The whole of a 100 kg seabed instrument hangs from this part, by a 6 mm rope whose two ends each pull up with 1,000 N when the crane jerks at 2 g. It sits on the top of a plastic hard hat, where a flat ring between radii of about 113 and 133 mm has two M6 bolt holes, 126 mm either side of the centre; inside the ring the top falls away into a trough about 20 mm deep at a radius of 90 mm, and rises again to 6 mm below the ring at the centre. A sheet bracket, fixed by two M5 screws 16 mm either side of the centre on the same line, also needs a firm seat here; salt water and deck handling are constant, and 30 are made a year.

A straight bar across the trough joins both bolts and leaves the soft top out of the bending. The rope holes are 8 mm and lie 90 mm from the centre, where the trough is about 20 mm deep, so a stopper knot fits under each.

Each rope end pulls 36 mm inside its bolt, which gives 1,000 × 36 = 36 N·m. At the rope hole 20 mm of the 28 mm width is left. With 10 mm thickness that makes 36,000 / (20 × 10² / 6) = 108 MPa, about half the yield of 316.

The same thickness gives the two M5 threads in the middle a good length, so the bracket needs no nuts in the trough. Bolt holes are 6.6 mm, and the ends are round, 280 mm over all. The outline is laser-cut from plate. Holes are drilled and tapped afterwards, and the edges deburred for the rope's sake.

The part in CadQuery (millimetres):

```python
"""Crown strap."""

import cadquery as cq

FLOOD_R = 126
STRAP_W, STRAP_T, STRAP_SCREW_Y, ROPE_Y, ROPE_HOLE = 28, 10, 16, 90, 8  # 54 MPa under the whole unit's weight, a quarter of its yield
CLEAR = {3: 3.4, 4: 4.5, 5: 5.5, 6: 6.6, 8: 9, 10: 11}

strap = (
    cq.Workplane("XY")
    .slot2D(2 * FLOOD_R + STRAP_W, STRAP_W, 90)
    .pushPoints([(0, -FLOOD_R), (0, FLOOD_R)])
    .circle(CLEAR[6] / 2)
    .pushPoints([(0, -STRAP_SCREW_Y), (0, STRAP_SCREW_Y)])
    .circle(2.5)
    .pushPoints([(0, -ROPE_Y), (0, ROPE_Y)])
    .circle(ROPE_HOLE / 2)
    .extrude(STRAP_T)
)

result = strap
```
